When a crane-like boom travels, it lies in a vee-shaped cradle of 8 mm plate on top of a 90 mm square post, and two of these parts, one on each side of the post, join cradle to post and keep the vee from spreading. From the middle of the post's top, the cradle's underside runs level for 62 mm each way, then rises at 45 degrees for 96 mm, with an outside bend radius of 20 mm. The post has M10 threads on its centreline, 30 and 80 mm down. A canopy roof, 139 mm below the post's top, is fitted before the cradle. The boom presses on the two slopes, 71 mm up from the bends, with 6.7 kN in all at rest and twice that on rough ground. Yearly need: 120.

The boom tries to open the vee, so the rib must reach up under both flanks. On rough ground each flank pushes on each rib with about 4.7 kN, 71 mm from the bend. The arms taper upward, but the lever still grows round the bend, so the worst section is an upright one in the level part, 8 mm inside the bend. Its middle lies 92 mm from the line of the push, with 4.7 kN × 92 mm = 432 N m.

Cut from 9.53 mm S355, the rib is 42 mm deep there, which gives some 154 MPa in bending. The push's level part, 3.3 kN, adds 8 MPa of tension, so the steel bears 162 MPa of the 355 at which it yields. It needs no flange or gusset, only a laser-cut outline that follows the cradle, with a matching 20 mm radius in each corner so that it seats without grinding. It supports 86 of the flank's 96 mm of rise.

A tongue 60 mm wide hangs 100 mm down the post, with 11 mm clearance holes for two M10 bolts. Bolting lets the cradle go on after the canopy, and the tongue stops 39 mm above that roof. The inner corners where tongue meets arms are rounded to 25 mm, because the load turns there.

The model, in CadQuery:

```python
"""Rest rib."""

from math import sqrt
import cadquery as cq

T6 = 6.35
T8 = 7.94
T10 = 9.53
T13 = 12.7
CLEAR = {4: 4.5, 5: 5.5, 6: 6.6, 8: 9, 10: 11, 12: 13.5, 16: 17.5, 20: 22}  # clearance holes; a hole of the thread's own size is tapped
FORE_W = 210
FORE_H = 300
FORE_CHAMFER = 60
PAD_PLAY = 0.7
NEST = T6 + T13 + PAD_PLAY


def mirrored(*half):
    """An outline that is the same on both sides of u = 0."""
    return [*half, *((-p[0], *p[1:]) for p in reversed(half))]


REST_BEND = 12
REST_BOLTS = [(0, -30), (0, -80)]  # below the post's end


def rest_section(grow=0):
    """Half the cradle's floor and its depth under the forearm's axis. It lies a pad's thickness outside the forearm's collars."""
    w, h, c = octagon(0, TRAY_LIFT + T13 + grow)
    return w - c, h


def make_rest_rib():
    # Two keep the vee from spreading. They straddle the post, and are bolted to it once the canopy is on
    half = rest_section(T8)[0]
    corners = mirrored(
        (30, -100, 10),
        (30, -42, 25),
        (half + 18, -42, 30),
        (half + 96, 76, 0),
        (half + 86, 86, 0),
        (half, 0, REST_BEND + T8),
    )
    part = (
        cq.Workplane("XY")
        .polyline([(x, y) for x, y, r in corners])
        .close()
        .pushPoints(REST_BOLTS)
        .circle(CLEAR[10] / 2)
        .extrude(T10)
    )
    for x, y, r in corners:
        if r:
            part = part.edges(cq.selectors.NearestToPointSelector((x, y, T10 / 2))).fillet(r)
    return part


TRAY_LIFT = 20


def octagon(k, grow=0):
    """Half width, half height and chamfer of the k-th section's outside."""
    step = k * NEST - grow
    return FORE_W / 2 - step, FORE_H / 2 - step, FORE_CHAMFER - step * (2 - sqrt(2))


result = make_rest_rib()
```
